An aircraft's bonding strap needs an upright screw point on top of a servo. This part provides it and carries nothing else.

- It lies on a flat plate 81 mm wide that runs from 10 mm in front of the bolt line to 13 mm behind it.
- Two 1/4 inch bolts, 65.5 mm apart, hold it. Their heads are 13 mm across the corners, on 12.7 mm washers; bolt length allows 2 mm of metal here.
- The strap's screw is a 6-32, 6.4 mm long, midway between the bolts and pointing to the rear. Its head is 6.6 mm across, and its lock nut is 3.6 mm high.
- Free height above the plate: 25 mm.
- A tug of 50 N in any direction.
- Damp air; the joint must stay conductive. 400 a year.

One piece of 2 mm DC01, laser cut and folded once, gives a flat foot and an upright lobe. The bolts fix the thickness, and steel takes a tight bend well.

The lobe stands at the rear edge, its front face 11 mm behind the bolt line, clear of the bolt heads. The screw hole is 7 mm above the underside. The bend ends at 3.5 mm and the head reaches down to 3.7 mm, so it just sits on flat metal. A hole that close to a fold would distort, so it is drilled afterwards, at 3.8 mm.

The lobe tapers from 68 mm at the foot to 15 mm at the top, with rounded corners, and ends 13.7 mm up. A 50 N tug at the screw, 7 mm up, bends only the root near it. Spread at 45 degrees from the head, that is about 21 mm of the 68 mm, and the stress is about 25 MPa; DC01 yields at 140 MPa or more.

Zinc with a yellow passivation keeps the contact faces conductive.

The part in build123d (millimetres):

```python
"""Lobe bracket. z = 0 is its underside and +y is to the rear. The middle of the bolt line is at x = -12, y = 25.
Sizes that end in _Z are heights in the whole servo, where the underside lies at BRACKET_Z."""

from math import radians, tan
from build123d import *

TAP_DRILL = {3: 2.5, 4: 3.3, 6.35: 5.5}
CLEAR = {3: 3.4, 4: 4.5, 6.35: 6.6}
BEND_R = 1.5
CASE_X = -12
LID_Z = 97.5
PLATE_T = 2
TOP_W, TOP_Y, TOP_R = 81, 15, 2
LOBE_Y, LOBE_TOP_Z, LOBE_TOP_W, LOBE_FOOT_Z, LOBE_FOOT_W, LOBE_R = 36, 115.2, 15, 106.3, 68, 6
LOBE_SCREW_Z = 108.5
LOBE_HOLE = 3.8
BOLT_Y = 25
BOLT_SPAN = 65.5
BOLTS = [(CASE_X + side * BOLT_SPAN / 2, BOLT_Y) for side in (-1, 1)]
BRACKET_Z = LID_Z + 2 * PLATE_T


def rounded(*corners):
    """A flat outline through corners (x, y) or (x, y, radius)."""
    face = Face(Wire.make_polygon([c[:2] for c in corners]))
    face = face if face.normal_at().Z > 0 else Face(Wire.make_polygon([c[:2] for c in corners[::-1]]))
    for x, y, r in (c for c in corners if len(c) == 3):
        face = face.fillet_2d(r, [face.vertices().sort_by_distance((x, y, 0))[0]])
    return face


def span(middle, width):
    return (middle - width / 2, middle + width / 2)


def below(z, places):
    return [Pos(x, y, z) * Rot(180, 0, 0) for x, y in places]


def sink(mouths, d, depth, mouth=None, drilled=None):
    """Holes of diameter d from each mouth, with a 90 degree lead-in that opens to mouth. drilled: depth of the tap drill under a blind thread."""
    lead = (mouth - d) / 2 if mouth else 0
    wall = [(d / 2 + lead, 0), (d / 2, -lead), (d / 2, -depth)] if lead else [(d / 2, 0), (d / 2, -depth)]
    core = TAP_DRILL[d] / 2 if drilled else 0
    floor = [(core, -depth), (core, -drilled), (0, -drilled - core * tan(radians(31)))] if drilled else [(0, -depth)]
    cutter = Solid.revolve(Plane.XZ * Face(Wire.make_polygon([(0, 0), *wall, *floor])), 360, Axis.Z)
    add([place * cutter for place in mouths], mode=Mode.SUBTRACT)


def lobe_corners():
    """The upright lobe from the end of the bend up, as (x, height over the bracket's underside)."""
    (f0, f1), (t0, t1) = span(CASE_X, LOBE_FOOT_W), span(CASE_X, LOBE_TOP_W)
    root, foot, top = PLATE_T + BEND_R, LOBE_FOOT_Z - BRACKET_Z, LOBE_TOP_Z - BRACKET_Z
    return [(f1, root), (f1, foot), (t1, top, LOBE_R), (t0, top, LOBE_R), (f0, foot), (f0, root)]


def on(place, y, turn=0):
    """At (x, z) and y, with the piece's z toward the front."""
    return Pos(place[0], y, place[1]) * Rot(90, 0, 0) * Rot(0, 0, turn)


(x0, x1), bend_y = span(CASE_X, TOP_W), LOBE_Y - BEND_R
with BuildPart() as bracket:
    extrude(rounded((x0, TOP_Y, TOP_R), (x1, TOP_Y, TOP_R), (x1, bend_y, TOP_R), (x0, bend_y, TOP_R)), PLATE_T)
    with BuildSketch(Plane.XZ.offset(-bend_y)):
        with Locations((CASE_X, PLATE_T / 2)):
            Rectangle(LOBE_FOOT_W, PLATE_T)
    revolve(axis=Axis((0, bend_y, PLATE_T + BEND_R), (1, 0, 0)), revolution_arc=90)
    extrude(Plane.XZ.offset(-LOBE_Y - PLATE_T) * rounded(*lobe_corners()), PLATE_T)
    sink(below(0, BOLTS), CLEAR[6.35], PLATE_T)
    sink([on((CASE_X, LOBE_SCREW_Z - BRACKET_Z), LOBE_Y)], LOBE_HOLE, PLATE_T)

result = bracket.part
```
